Four motor leads, 5 mm thick, come down to plugs on top of a robot's motor driver. They arch over from moving suspension arms, so each must be held straight above its plug, or the plugs will work loose.

Measure from the driver's middle and from the top of its mounting flange. The plugs stand in a row 31 ahead of the middle, at 24 and 48 either side; their faces are 30.5 high. Hold the leads at a height of 83 with cable ties. The driver's case is 120 wide and its fins reach 38.5. Its two front M4 screws, 69 either side and 22 ahead of the middle, may be shared. A computer hangs above, with its fins at 127.

Allow 5 N of pull per lead. 3,000 a year.

Sharing the driver's front screws saves making new fixing points, so the piece becomes a portal: two feet on those screws, two legs beside the case and a beam across the top. I cut it in one piece from 2 mm DC01, bend the feet and zinc plate it.

The opening is 124 wide, which clears the 120 case by 2 each side, and the beam starts 75 up, so there is room to reach the plugs. The upright sheet stands so that a 5 mm lead tied against its rear face hangs exactly over the plug row. Each lead has a pair of 4 mm slots with a 7 mm bar between them.

The legs are 14 wide. Four leads pulling 5 N at a height of 83 give 20 x 83/2 over 14 x 2²/6, or 89 MPa. The top, at 89, stays well below the computer.

CAD program (FreeCAD, mm):

```python
"""Lead bridge. Stands over the driver on its front screws: each motor lead is tied to it straight above its plug.

Drawn where it sits in the robot: z = 0 is the floor and -Y points ahead. The driver's middle lies at x = 0, y = -5, and the top of its flange at z = 101.
"""

import FreeCAD as App
import Part
from FreeCAD import Vector
from math import sqrt

SIDES = (-1, 1)  # left and right, seen from the robot's front
CLEAR = {3: 3.4, 4: 4.5, 5: 5.5, 6: 6.6, 8: 9}  # ISO 273 medium
PLATE_Z = 89
PLATE_T = 8
BOX_T = 1.5
SHELF_SCREW_X = 69
DRIVER_Y, DRIVER_HOLES, UNIT_FLANGE = -5, [(s * SHELF_SCREW_X, y) for s in SIDES for y in (-22, 22)], 2.5
PHASE_PLUG_X, ENCODER_PLUG_X, PLUG_ROW = 48, 24, -31  # on the driver
LEAD_D = 5
BRIDGE_TIE_Z = 184
BRIDGE_LEG = 14
TIE_BAR, TIE_SLOT, TIE_RIM = 7, 4, 6
SHEET_T = 2
PLATE_TOP = PLATE_Z + PLATE_T
SHELF_Z = PLATE_TOP
SHELF_TOP = SHELF_Z + BOX_T
BRIDGE_SOLE = SHELF_TOP + UNIT_FLANGE


def folded(front, back, sole, top, half_width, thickness, radius):
    """A sheet that is folded up from its sole into a web at the front."""
    y, z = front + thickness + radius, sole + thickness + radius  # middle of the bend

    def at(py, pz):
        return Vector(-half_width, py, pz)

    def bend(r):
        return Part.Arc(at(y, z - r), at(y - r / sqrt(2), z - r / sqrt(2)), at(y - r, z)).toShape()

    outer = radius + thickness
    edges = [
        Part.makeLine(at(back, sole), at(y, sole)),
        bend(outer),
        Part.makeLine(at(front, z), at(front, top)),
        Part.makeLine(at(front, top), at(front + thickness, top)),
        Part.makeLine(at(front + thickness, top), at(front + thickness, z)),
        bend(radius),
        Part.makeLine(at(y, sole + thickness), at(back, sole + thickness)),
        Part.makeLine(at(back, sole + thickness), at(back, sole)),
    ]
    section = Part.Face(Part.Wire(edges))
    return section.extrude(Vector(2 * half_width, 0, 0))


def rounded_block(x, z, width, height, radius):
    """A block along Y, from y = -100 to 0, with rounded corners and its middle at (x, z)."""
    block = Part.makeBox(width, 100, height, Vector(x - width / 2, -100, z - height / 2))
    return block.makeFillet(radius, [e for e in block.Edges if abs(e.CenterOfMass.y + 50) < 0.01 and e.BoundBox.YLength > 99])


DRIVER_SCREWS = [(x, DRIVER_Y + y) for x, y in DRIVER_HOLES]

web, sole, top = DRIVER_Y + PLUG_ROW - (LEAD_D + SHEET_T) / 2, BRIDGE_SOLE, BRIDGE_TIE_Z + TIE_RIM
back = DRIVER_SCREWS[0][1] + 7
half_width = SHELF_SCREW_X + BRIDGE_LEG / 2

bridge = folded(web - SHEET_T / 2, back, sole, top, half_width, SHEET_T, SHEET_T)
bridge = bridge.cut(rounded_block(0, sole, 2 * SHELF_SCREW_X - BRIDGE_LEG, 2 * (top - BRIDGE_LEG - sole), 6))

# upper corners of the web and free corners of the feet
corners = []
for e in bridge.Edges:
    c = e.CenterOfMass
    if abs(abs(c.x) - half_width) < 0.01 and abs(c.z - top) < 0.01:
        corners.append(e)
    elif abs(c.y - back) < 0.01 and abs(c.z - sole - SHEET_T / 2) < 0.01:
        corners.append(e)
bridge = bridge.makeFillet(3, corners)

# slots for the ties
cuts = [
    rounded_block(s * x + side * (TIE_BAR + TIE_SLOT) / 2, BRIDGE_TIE_Z, TIE_SLOT, TIE_SLOT, 1)
    for s in SIDES
    for x in (PHASE_PLUG_X, ENCODER_PLUG_X)
    for side in SIDES
]
# holes for the driver's front screws
cuts += [Part.makeCylinder(CLEAR[4] / 2, SHEET_T, Vector(x, y, sole)) for x, y in DRIVER_SCREWS[::2]]

result = bridge.cut(cuts)
Part.show(result)
```
